A toy robot's arms are rocked by a crank in its base. This link carries the motion up through the waist.

Distances run from the crank's axis upward, and sideways from the link's mid-plane, in mm.

- Lower end: an eccentric 10 across on a 3 throw, 48 turns a minute. The gear's face lies 1.4 to one side, a wall 1.5 to the other.
- Upper end: a lever's pin, 4 across, 121.1 from the eccentric's centre. The pin is free on one side; the link is sprung over it after the lower end is shut in. The lever is 5.8 wide and starts 1.3 from the mid-plane. On the pin's free side a rib of the torso's back, fitted after the link, stands 1.9 from the mid-plane and keeps the link on; it starts 119 above the crank's axis.
- Up to 33 above the crank's axis the link runs in a slot 3 wide.
- Force: 2.7 N in normal play; 17 N, pushing or pulling, when both arms are held and their clutches slip.
- Greased at the crank, dry at the pin.
- 100,000 a year.

At 121 mm long and 17 N in compression, buckling decides the section. The slot allows only a thin bar, here 5 x 2.2. With a modulus of 2,600 MPa and I of 4.4 mm⁴, that bar alone would buckle at π² x 2,600 x 4.4/121.1² = 7.7 N. Ribs on both faces make it 4.8 thick between 38 and 112 mm from the eccentric. The effective I rises to about 10.7 mm⁴ and the limit to about 19 N, a thin margin.

The ribs start at 38 because the throw lowers them by 3, and the slot ends at 33. They stop 9 short of the pin to clear the lever on one side and the torso's rib on the other: the throw lifts their ends to 115 above the crank's axis, and that rib starts at 119.

Acetal slides well on plastic, and bends aside without harm when the eye is sprung on, so both ends can be closed rings. Their bores are 10.2 and 4.2, with walls of 1.9 and 1.7. Injection moulding makes bar, ribs and eyes in one piece.

CAD program (CadQuery, mm):

```python
"""Push rod. Along +x from the middle of its big end."""

import math
import cadquery as cq

SHOULDER_Z = 150
AXLE_Y = 11.5
WHEEL_D = 32
MODULE = 0.5
CENTRE_PLAY = 0.1
TAKE_OFF = 12
CRANK = 36
AXLE_Z = WHEEL_D / 2
CRANK_Z = AXLE_Z + MODULE * (TAKE_OFF + CRANK) / 2 + CENTRE_PLAY
THROW, ECCENTRIC_D, ROD_T, LEVER, LEVER_PIN, LEVER_AT = 3, 10, 2.2, 9, 4, -5
LEVER_Y, LEVER_Z = LEVER * math.cos(math.radians(LEVER_AT)), SHOULDER_Z + LEVER * math.sin(math.radians(LEVER_AT))
ROD_LONG = math.hypot(LEVER_Z - CRANK_Z, AXLE_Y - THROW - LEVER_Y)

rod = (
    cq.Workplane("XY", origin=(0, 0, -ROD_T / 2))
    .circle(ECCENTRIC_D / 2 + 2)
    .extrude(ROD_T)
    .moveTo(ROD_LONG / 2, 0)
    .rect(ROD_LONG, 5)
    .extrude(ROD_T)
    .moveTo(ROD_LONG, 0)
    .circle(LEVER_PIN / 2 + 1.8)
    .extrude(ROD_T)
    .moveTo(0, 0)
    .circle(ECCENTRIC_D / 2 + 0.1)
    .cutBlind(ROD_T)
    .moveTo(ROD_LONG, 0)
    .circle(LEVER_PIN / 2 + 0.1)
    .cutBlind(ROD_T)
)

# ribs against buckling
rib = (
    cq.Workplane("XY", origin=((38 + ROD_LONG - 9) / 2, 0, 0))
    .placeSketch(cq.Sketch().rect(ROD_LONG - 9 - 38, 1.4).vertices().fillet(0.6))
    .extrude(2.4, taper=2)
)
rod = rod.union(rib).union(rib.mirror("XY"))

result = rod
```
